Inside the dry cabinet of a spraying machine, a shelf of electrics weighing up to 15 kg hangs between two stainless posts. It needs a lower and an upper support at each post, every one taking a vertical M5 screw that is driven from the shelf's side. The screw's axis is 18 mm from the post's inner face, and 17 mm from the front edge of that 40 mm wide face. The lower pair bears the whole weight, 75 N each. That makes 240 supports a year.

With only 75 N at 18 mm from the post, a small flat tab is enough. It is 32 mm long, 30 mm wide and 5 mm thick, laser cut from stainless 304 so that it can be welded to the post. Its corners are rounded by 2 mm, so 26 mm of its edge meets the post, with a section modulus of 26 × 5² / 6 = 108 mm³. At the weld the bending stress is 75 × 18 / 108 = 12.5 MPa.

The 30 mm width is centred on the screw, so it stays within the post's face, 2 mm from the front edge. The hole is tapped M5 through the full 5 mm, and the fitter needs no nut behind it. It sits 2 mm off the tab's middle to meet the 18 mm position.

CAD program (build123d, mm):

```python
"""Shelf tab. The origin is the middle of its underside, and the end at x = -16 is welded to the post.

SHELF_SCREW is the screw's place from the middle of the machine.
"""

from build123d import *

WIDTH = 820
TUBE = 40
BAY_W = WIDTH - 2 * TUBE
SHELF_TAB = (32, 30)
SHELF_TAB_T = 5
SHELF_SCREW = (BAY_W / 2 - 18, 377)


def pierce(points, d):
    """Round holes in the sketch at hand."""
    with Locations(*points):
        Circle(d / 2, mode=Mode.SUBTRACT)


def plate(w, h, t, r=2, holes=()):
    """A flat blank on z = 0; holes are (points, diameter)."""
    with BuildSketch() as blank:
        RectangleRounded(w, h, r)
        for points, d in holes:
            pierce(points, d)
    extrude(blank.sketch, amount=t)


with BuildPart() as tab:
    plate(*SHELF_TAB, SHELF_TAB_T, 2, [([(BAY_W / 2 - SHELF_TAB[0] / 2 - SHELF_SCREW[0], 0)], 5)])

result = tab.part
```
